- Needed: 1.26 million a year, for the toothed cores of a stepper rotor. Six cores of 11 mm make one rotor; each core's closing sheet is a separate piece.
- Stator around it: 54 mm bore, teeth at 7.2°; radial gap 0.12 mm.
- The bonded rotor is ground between its shaft's centres, which takes 0.05 mm off the rim's radius.
- Shaft inside it: 20 mm, with a keyway 4 mm wide and 2 mm deep.
- Cores work in pairs, one on each side of a 50 mm magnet disc. The two must stand half a tooth apart, 3.6°, and one stamping die should serve both.
- Torque is 8 N m over 132 sheets, about 0.06 N m each. Cores are also bonded to the shaft.
- The whole rotor stays under 4,000 g cm² of inertia.
- Sheets must hold together as a core before bonding.

The trick is in where the teeth sit relative to the key. The sheet has 50 teeth, and the nearest groove is centred 1.8° from the key's centreline, a quarter pitch. Turn a core over about its key and the teeth land 3.6° away, so one stamped shape in 0.5 mm M400-50A serves both sides of a magnet.

The finished rim is 53.76 mm, with grooves 2 mm wide. The program draws it so, as ground; the die must stamp it at 53.86 mm, or nothing is left to grind. The bore is 20.04 mm, leaving a 0.02 mm bond line all round.

Each sheet has its own key, 3.98 mm wide. In a 4 mm keyway a centred core can turn 0.06° each way. The key carries about 7 N.

Four 11 mm holes take some 580 g cm² off the six cores and bring the rotor to about 3,550; solid cores would exceed the limit. Between the holes sit four half-sheared pegs, 3 mm across, which lock the sheets into a core.

The part in build123d (millimetres):

```python
"""Rotor lamination."""

from build123d import *

SHEET_T = 0.5
ROTOR_TEETH = 50
BORE_D = 54
AIR_GAP = 0.12
GROOVE_W, GROOVE_FLOOR_W, GROOVE_H = 2, 1.5, 1.1  # between two teeth
TOOTH_PITCH = 360 / ROTOR_TEETH
LOCK_D, LOCK_H, ROTOR_LOCK_R = 3, 0.25, 17  # half-sheared pegs that lock sheet to sheet
ROTOR_LOCKS = [(ROTOR_LOCK_R, 0), (0, ROTOR_LOCK_R), (-ROTOR_LOCK_R, 0), (0, -ROTOR_LOCK_R)]
ROTOR_HOLE_D = 11  # between the pegs: they bring the rotor's inertia to 3,550 g cm2
CORE_SEAT_D = 20
BOND_LINE = 0.02
CORE_KEYWAY_W = 4
CORE_KEY_PLAY = 0.02
CORE_KEY_H = 1.8
CORE_KEY_R = 0.3


def turned(point, degrees):
    v = Vector(*point).rotate(Axis.Z, degrees)
    return v.X, v.Y


def outline(points, radius=0):
    """A face through the corners, counter-clockwise."""
    if sum(a[0] * b[1] - a[1] * b[0] for a, b in zip(points, [*points[1:], points[0]])) < 0:
        points = points[::-1]
    with BuildSketch() as sketch:
        Polygon(*points, align=None)
        if radius:
            fillet(sketch.vertices(), radius)
    return sketch.sketch


def patch(u0, u1, v0, v1, radius=0):
    return outline([(u0, v0), (u1, v0), (u1, v1), (u0, v1)], radius)


def discs(points, d):
    with BuildSketch() as sketch:
        with Locations(*points):
            Circle(d / 2)
    return sketch.sketch


def at_z(z):
    return Plane.XY.offset(z)


def mirrored(half):
    return half + [(x, -y) for x, y in half[::-1] if y]


def groove(radius, way):
    """The gap between two teeth, cut outward (1) or inward (-1) from that radius."""
    flare = (GROOVE_W - GROOVE_FLOOR_W) / 2
    return outline(mirrored([(radius - way * GROOVE_H, GROOVE_W / 2 + flare), (radius + way * GROOVE_H, GROOVE_FLOOR_W / 2)]))


def rotor_rim(stock=0):
    with BuildSketch() as sketch:
        Circle(BORE_D / 2 - AIR_GAP + stock)
        with PolarLocations(0, ROTOR_TEETH, 90 + TOOTH_PITCH / 4):
            add(groove(BORE_D / 2 - AIR_GAP, -1), mode=Mode.SUBTRACT)
    return sketch.sketch


def rotor_bore():
    half = (CORE_KEYWAY_W - CORE_KEY_PLAY) / 2
    with BuildSketch() as sketch:
        Circle(CORE_SEAT_D / 2 + BOND_LINE)
        add(patch(-half, half, CORE_SEAT_D / 2 - CORE_KEY_H, CORE_SEAT_D, CORE_KEY_R), mode=Mode.SUBTRACT)
    return sketch.sketch


ROTOR_HOLES = [turned(lock, 45) for lock in ROTOR_LOCKS]


def rotor_face():
    with BuildSketch() as sketch:
        add(rotor_rim())
        add(rotor_bore(), mode=Mode.SUBTRACT)
        add(discs(ROTOR_HOLES, ROTOR_HOLE_D), mode=Mode.SUBTRACT)
    return sketch.sketch


face = rotor_face()
locks = ROTOR_LOCKS
last = False

with BuildPart() as sheet:
    extrude(face, SHEET_T)
    extrude(discs(locks, LOCK_D), SHEET_T if last else LOCK_H, mode=Mode.SUBTRACT)
    if not last:
        extrude(at_z(SHEET_T) * discs(locks, LOCK_D), LOCK_H)

result = sheet.part
```
